- Job: close the opening under a survey camera, carry its window, and give access to the equipment above.
- Datum: the camera's axis; heights from the pod's lowest line.
- Opening: from 66 mm ahead of the axis to 102 mm behind it. Its side edges lie about 14 mm above the local keel at both ends and 18 mm midway, roughly 130 mm apart at the front.
- The outside must continue the pod's curved skin, 1.5 mm thick. The keel is at 0 near the front and has risen 16 mm at 90 mm behind the axis.
- Two frames take M3 × 12 screws from below, 30 mm either side of centre: one 54 mm ahead, with its flat foot 10 mm up; one 90 mm behind, with its foot 26 mm up.
- A window ring, 75.8 mm across and 14 mm tall, is glued in on the axis, starting 1 mm below the datum line.
- Airflow at 125 km/h; sun.
- 40 a year.

This is a doubly curved skin with four solid feet at two levels. At 40 a year, printing in resin makes both in one piece without a tool. Sunlight makes bare resin brittle, so the outside is painted.

The skin is 1.5 mm thick, like the pod's, and the outline stays 0.8 mm inside the opening all round, so the cover drops in without fitting. Its corners have an 8 mm radius.

The frames' feet are flat and the skin is not, so each screw has a 10 mm boss that rises from the skin to its foot. A 6.4 mm counterbore from below sinks the screw head and leaves 4.5 mm of resin under it. That leaves 7.5 mm of an M3 × 12 in the frame, and the screw cannot pull through the thin skin.

The window hole is 76 mm, 0.2 mm over the ring, for glue. The ring is tall enough to meet the curved edge all the way round.

The model, in build123d:

```python
"""Belly cover. Carries the camera's window.

x runs toward the nose, y to the aircraft's left, z up. The camera's axis is at x = -346, y = 0, and the pod's lowest line at z = 455.
"""

import math
from bisect import bisect
from functools import cache
from itertools import accumulate
from typing import NamedTuple
from build123d import *

SEAM = 0.09  # each half shell stops this short of its parting plane
DRAFT = 2  # of the pod's crown and keel, toward the sides
POD_ROWS = [
    (-720, 59, 560, 678, 619, 2, 2),
    (-695, 59, 560, 678, 619, 2, 2),
    (-640, 64, 547, 680, 608, 2.1, 2.1),
    (-560, 75, 514, 685, 580, 2.4, 2.2),
    (-480, 85, 483, 690, 550, 2.8, 2.4),
    (-400, 90, 464, 694, 532, 3.2, 2.7),
    (-290, 92, 455, 698, 525, 3.6, 2.8),
    (-10, 92, 455, 703, 525, 3.6, 2.8),
    (70, 92, 455, 690, 525, 3.1, 2.8),
    (140, 92, 455, 687, 525, 3, 2.8),
    (275, 92, 455, 687, 525, 3, 2.8),
    (335, 89, 457, 687, 545, 2.8, 2.8),
    (390, 80, 463, 685, 575, 2.5, 2.8),
    (440, 67, 473, 678, 598, 2.3, 2.8),
    (480, 53, 490, 665, 609, 2.1, 2.8),
    (508, 39, 512, 651, 612, 2, 2.8),
]
POD_WALL = 1.5
KEEL_Z, POD_HALF = 455, 92
TRIM_R = 8  # corners of the cover's outline, seen from the side
CAMERA_FRAME_X = -436
CAMERA_X = -346
WINDOW_D = 76
WINDOW_Z = 454
BEZEL_H = 14
BELLY_X = (-447, -281)
BELLY_RISE = 13
BELLY_FRAME_X = -292
BELLY_SCREW_Y, BELLY_BOSS = 30, (10, 8, 4.5)  # across, high, and under the screw's head
X, Y, Z = Vector(1, 0, 0), Vector(0, 1, 0), Vector(0, 0, 1)


def sin(angle):
    return math.sin(math.radians(angle))


def cos(angle):
    return math.cos(math.radians(angle))


def frame(origin, z=Z, x=X):
    """A place whose z points along z, and whose x lies as near to x as it can."""
    z, x = Vector(z).normalized(), Vector(x)
    x = Y if abs(x.normalized().dot(z)) > 0.999 else x
    return Location(Plane(Vector(origin), x_dir=x - z * x.dot(z), z_dir=z))


def point(place, x=0, y=0, z=0):
    return (place * Pos(x, y, z)).position


def way(place, x=0, y=0, z=0):
    return point(place, x, y, z) - place.position


def flip(v):
    return Vector(v.X, -v.Y, v.Z)


def opposite(place, even="y"):
    """The same place on the aircraft's other side, for a piece that is symmetric in its own x, y or z."""
    return frame(flip(place.position), flip(way(place, z=-1 if even == "z" else 1)), flip(way(place, x=-1 if even == "x" else 1)))


def spline(points):
    return Edge.make_spline(list(points), parameters=list(range(len(points))))


def lines(*points):
    return [Edge.make_line(a, b) for a, b in zip(points, points[1:])]


class Bore(NamedTuple):
    """A drilled hole; the place's z points out of the piece."""

    place: Location
    d: float
    depth: float = 4
    tapped: bool = False

    @property
    def room(self):
        return Solid.make_cylinder(self.d / 2, self.depth + 3, Plane(self.place * Pos(0, 0, -self.depth)))


def drill(bores):
    for bore in bores:
        add(bore.room, mode=Mode.SUBTRACT)


class Hull:
    """A smooth body through rows of sections. The angle runs from the crown (0) round the left side to the keel (180)."""

    def __init__(self, rows):
        self.rows = rows
        rates = [[(v - u) / (b[0] - a[0]) for u, v in zip(a, b)] for a, b in zip(rows, rows[1:])]
        self.slopes = [rates[0], *([2 * p * q / (p + q) if p * q > 0 else 0 for p, q in zip(a, b)] for a, b in zip(rates, rates[1:])), rates[-1]]

    @cache
    def row(self, x):
        k = min(max(bisect([r[0] for r in self.rows], x) - 1, 0), len(self.rows) - 2)
        h = self.rows[k + 1][0] - self.rows[k][0]
        t = (x - self.rows[k][0]) / h
        return [(1 + 2 * t) * (1 - t) ** 2 * a + t * (1 - t) ** 2 * h * p + t * t * (3 - 2 * t) * b + t * t * (t - 1) * h * q
                for a, b, p, q in zip(self.rows[k], self.rows[k + 1], self.slopes[k], self.slopes[k + 1])][1:]

    def skin(self, x, angle):
        half, bottom, top, mid, above, below = self.row(x)
        high, n = (top - mid, above) if angle < 90 else (mid - bottom, below)
        r = (abs(sin(angle)) ** n + abs(cos(angle)) ** n) ** (-1 / n)
        y = (half - SEAM) * r * sin(angle)
        return x, SEAM + y, mid + (high - y * sin(DRAFT) * min(max(n - 2, 0) * 1.5, 1)) * r * cos(angle)

    def normal(self, x, angle):
        round_it = Vector(self.skin(x, min(angle + 0.01, 180))) - Vector(self.skin(x, max(angle - 0.01, 0)))
        return (Vector(self.skin(x + 0.5, angle)) - Vector(self.skin(x - 0.5, angle))).cross(round_it).normalized()

    def points(self, x, inset=0, count=28):
        fine = [self.skin(x, k / 2) for k in range(361)]
        run = [0, *accumulate(math.dist(a, b) for a, b in zip(fine, fine[1:]))]
        marks = [(bisect(run, s := run[-1] * k / count) - 1, s) for k in range(1, count)]
        out = []
        for angle in (0, *((i + (s - run[i]) / (run[i + 1] - run[i])) / 2 for i, s in marks), 180):
            n = self.normal(x, angle)
            n = Vector(0, n.Y if 0 < angle < 180 else 0, n.Z)
            out.append(Vector(self.skin(x, angle)) - n * (inset / n.dot(n)))
        return out

    def stations(self, rear, front, step):
        """Closer together toward the ends."""
        count = max(math.ceil((front - rear) / step), 6)
        return [rear + (front - rear) * (k / count - sin(360 * k / count) / 12) for k in range(count + 1)]

    def shell(self, rear, front, wall, inset=0, step=20):
        """The left half shell: an outer and an inner surface through the sections, and four flat rims."""
        faces = [Face.make_surface_from_array_of_points([self.points(x, depth) for x in self.stations(rear, front, step)], tol=0.02, min_deg=3, max_deg=3)
                 for depth in (inset, inset + wall)]
        rims = [Face(Wire([a, *lines(a @ 1, b @ 1), b, *lines(b @ 0, a @ 0)])) for a, b in zip(*(face.edges() for face in faces))]
        return Solid(Shell(faces + rims)).fix()

    def outline(self, x, inset):
        """The whole section, in a frame's own coordinates."""
        left = [Vector(p.Y, p.Z) for p in self.points(x, inset)]
        right = [Vector(-p.X, p.Y) for p in left[::-1]]
        return Face(Wire([spline(left), *lines(left[-1], right[0]), spline(right), *lines(right[-1], left[0])]))

    def belly(self, rear, front, inset):
        """The lowest part of the body, as one solid."""
        wires = []
        for k in range(7):
            left = self.points(rear + (front - rear) * k / 6, inset)[-10:]
            row = [*left[:-1], Vector(left[-1].X, 0, left[-1].Z), *map(flip, left[-2::-1])]
            wires.append(Wire([spline(row), *lines(row[-1], row[0])]))
        return Solid.make_loft(wires)

    def spot(self, x, z=None, y=None, below=False):
        """A place on the skin, with z pointing outward: at a level on the left side, or at a y on the crown or keel."""
        low, high = (0, 180) if y is None else (180, 90) if below else (0, 90)
        for _ in range(30):
            angle = (low + high) / 2
            beyond = self.skin(x, angle)[2] < z if y is None else self.skin(x, angle)[1] > abs(y)
            low, high = (low, angle) if beyond else (angle, high)
        place = frame(self.skin(x, angle), self.normal(x, angle))
        return opposite(place) if y and y < 0 else place


POD = Hull(POD_ROWS)


def belly_foot(x):
    """The level at which the belly cover's bosses meet the frame at x."""
    return round(POD.spot(x, y=BELLY_SCREW_Y, below=True).position.Z + BELLY_BOSS[1])


BELLY_SEATS = [frame((x, k * BELLY_SCREW_Y, belly_foot(x) - BELLY_BOSS[2]), -Z) for x in (CAMERA_FRAME_X, BELLY_FRAME_X) for k in (1, -1)]


def rounded(points, radius):
    face = Face(Wire.make_polygon(points))
    return face.fillet_2d(radius, face.vertices())


def belly_outline(gap=0):
    rear, front = BELLY_X[0] - gap, BELLY_X[1] + gap
    sill = lambda x, end: (x, POD.row(end)[1] + BELLY_RISE + gap)
    return rounded([(rear, KEEL_Z - 25), (front, KEEL_Z - 25), sill(front, BELLY_X[1]), sill(rear, BELLY_X[0])], TRIM_R + gap)


def step(copies, toward=Z, travel=80):
    return {"put": copies, "from": Vector(toward).normalized(), "travel": travel}


outside = POD.belly(BELLY_X[0] - 4, BELLY_X[1] + 4, 0)
with BuildPart() as cover:
    add(outside)
    add(POD.belly(BELLY_X[0] - 4, BELLY_X[1] + 4, POD_WALL), mode=Mode.SUBTRACT)
    extrude(Plane.XZ * belly_outline(), amount=POD_HALF + 10, both=True, mode=Mode.INTERSECT)
    for seat in BELLY_SEATS:
        add(Bore(seat * Pos(0, 0, BELLY_BOSS[1]), BELLY_BOSS[0], BELLY_BOSS[1] + BELLY_BOSS[2]).room & POD.belly(BELLY_X[0], BELLY_X[1], POD_WALL / 2))
    drill([*(Bore(seat, 3.4, 6) for seat in BELLY_SEATS), *(Bore(seat * Pos(0, 0, 4), 6.4) for seat in BELLY_SEATS), Bore(frame((CAMERA_X, 0, WINDOW_Z), -Z), WINDOW_D, BEZEL_H + 2)])

result = cover.part
```
